A foam-insulated cabinet needs its rear outer wall, including the niche for its compressor. 400 a year. Datum: floor, cabinet centre, front face (x across, y back, z up).

- Inner liner: rear face at y 495.8; below z 339.2 it steps forward to y 295.8. Leave at least 45 mm for foam.
- Compressor, drip tray and pipes take everything behind y 352 from z 60 to z 260, and behind y 365 on the base.
- Base top at z 55, roof top at z 1832.
- Side walls' inner faces at x ±299.2. Their 18 mm rear flanges lap this part at y 544.2, with 3 mm inside bends.
- Pipes pass at (-140, 473) and (-100, 473) in grommets for 12 mm holes; a 12 mm drain at (-200, 460).
- A 6 kg condenser hangs on six 3.5 mm tapping screws: x ±252, z 355, 1015, 1675.
- Four M4 rivet nuts, 6 mm holes: x ±118 and ±202, z 1822.
- Foam enters through a 20 mm nozzle from the niche. Damp room air.

The wall and niche can be one sheet, which leaves no seam between them for foam to leak through. I use 0.8 mm 430 stainless: it needs no paint in damp air and costs less than 304. The foam stiffens it once set. Laser cutting and three bends need no dedicated tool at 400 a year.

From the bottom, an 18 mm foot lies on the base. The niche's front wall rises at y 346, its roof runs back at z 288, and the rear wall climbs to z 1832. That leaves 49 mm of foam in front of the niche, 50 above it and 48 behind the liner.

Above the niche, both side edges are cut back to x ±296.2, so the sheet clears the side walls' inside bends and lies flat on their flanges. The drain hole is 15 mm, 1.5 mm clear all round. Left open, that ring would let foam escape, and so would the 0.8 mm between each end of the niche, at x ±298.4, and its side wall, which the cut-back widens to 3 mm over the last 5 mm of the niche's roof. So I close both ends of the niche, from the foot to the rear wall, and the ring round the drain with polyurethane sealant, which cures before the foam goes in. Waxed plugs close the two pipe holes, and tape the six condenser pilots, until it has set. The 20 mm filler hole sits low in the niche's front wall, on the centre line. Condenser screws bite in 2.7 mm pilots; 60 N over six is 10 N each.

CAD program (FreeCAD, mm):

```python
"""Back."""

from math import sqrt
import FreeCAD as App
import Part
from FreeCAD import Vector

SKIN = 0.8
PLATE = 4
LAP = 18
EDGE_R = 3  # inside radius of the upright edges of case and door
PILOT = 2.7
NUT_D = 6
HALF = 300
DEPTH = 545
ROOF = 1832
BASE, RECESS_Y, RECESS_Z = 55, 346, 288  # machine recess
BACK = DEPTH - SKIN
FLOOR = 160
FILLER_D = 20
SPACER_X = 160
SPACER_W = 60
COIL_Y = 473
COIL_PITCH = 40
COIL_PASSES = 8
COIL_X = COIL_PITCH * (COIL_PASSES - 1) / 2
DRAIN = (-200, 460)
DRAIN_D = 12
GROMMET_D = 12
STAY_X = 252
STAY_Z = 1015
STAY_HOLES = (-660, 0, 660)
SPACER_HOLES = [(s * (SPACER_W / 2 + 12), ROOF - 10) for s in (-1, 1)]
ROOF_SCREWS = [(s * SPACER_X + x, z) for s in (-1, 1) for x, z in SPACER_HOLES]
STAY_SCREWS = [(s * STAY_X, STAY_Z + z) for s in (-1, 1) for z in STAY_HOLES]
TAILS = [(-COIL_X, COIL_Y), (COIL_PITCH - COIL_X, COIL_Y)]  # outlet and inlet, both over the drip tray


def pierce(axis, at, size, places):
    """Holes through the sheet that lies at this coordinate."""
    if axis == "Y":
        return [Part.makeCylinder(size / 2, 2 * PLATE, Vector(x, at - PLATE, z), Vector(0, 1, 0)) for x, z in places]
    return [Part.makeCylinder(size / 2, 2 * PLATE, Vector(x, y, at - PLATE)) for x, y in places]


def bent(points, radii):
    """Lines through the points, with an arc at each square corner."""
    edges, at = [], points[0]
    for before, corner, after, r in zip(points, points[1:], points[2:], radii):
        a, b = (corner - before).normalize(), (after - corner).normalize()
        start, end = corner - a * r, corner + b * r
        middle = corner + (b - a) * (r * (1 - sqrt(0.5)))
        edges.append(Part.LineSegment(at, start).toShape())
        edges.append(Part.Arc(start, middle, end).toShape())
        at = end
    return edges + [Part.LineSegment(at, points[-1]).toShape()]


def fold(span, points, t=SKIN):
    """Sheet along X with square bends of inside radius t; the metal lies left of the line through the (y, z) points."""
    points = [Vector(span[0], y, z) for y, z in points]
    lefts = [Vector(1, 0, 0).cross((b - a).normalize()) * t for a, b in zip(points, points[1:])]
    other = [p + a + b for p, a, b in zip(points, [Vector(), *lefts], [*lefts, Vector()])]
    radii = [2 * t if a.cross(b).x > 0 else t for a, b in zip(lefts, lefts[1:])]
    edges = bent(points, radii)
    edges.append(Part.LineSegment(points[-1], other[-1]).toShape())
    edges += bent(other[::-1], [3 * t - q for q in radii[::-1]])
    edges.append(Part.LineSegment(other[0], points[0]).toShape())
    return Part.Face(Part.Wire(edges)).extrude(Vector(span[1] - span[0], 0, 0))


back = fold((2 * SKIN - HALF, HALF - 2 * SKIN),  # sealant closes the niche's ends before foaming
            [(RECESS_Y + LAP, BASE + SKIN), (RECESS_Y, BASE + SKIN), (RECESS_Y, RECESS_Z), (BACK, RECESS_Z), (BACK, ROOF)])

notch = SKIN + EDGE_R
cuts = [Part.makeBox(2 * notch, 12, ROOF - RECESS_Z, Vector(x - notch, DEPTH - 6, RECESS_Z))
        for x in (-HALF, HALF)]  # room for the sides' bends
cuts += pierce("Y", RECESS_Y, FILLER_D, [(0, (BASE + FLOOR) / 2)])  # the foam is injected here
cuts += pierce("Y", BACK, NUT_D, ROOF_SCREWS)
cuts += pierce("Y", BACK, PILOT, STAY_SCREWS)
cuts += pierce("Z", RECESS_Z, GROMMET_D, TAILS)
cuts += pierce("Z", RECESS_Z, DRAIN_D + 3, [DRAIN])  # sealant closes the ring round the pipe before foaming

result = back.cut(cuts)
Part.show(result)
```
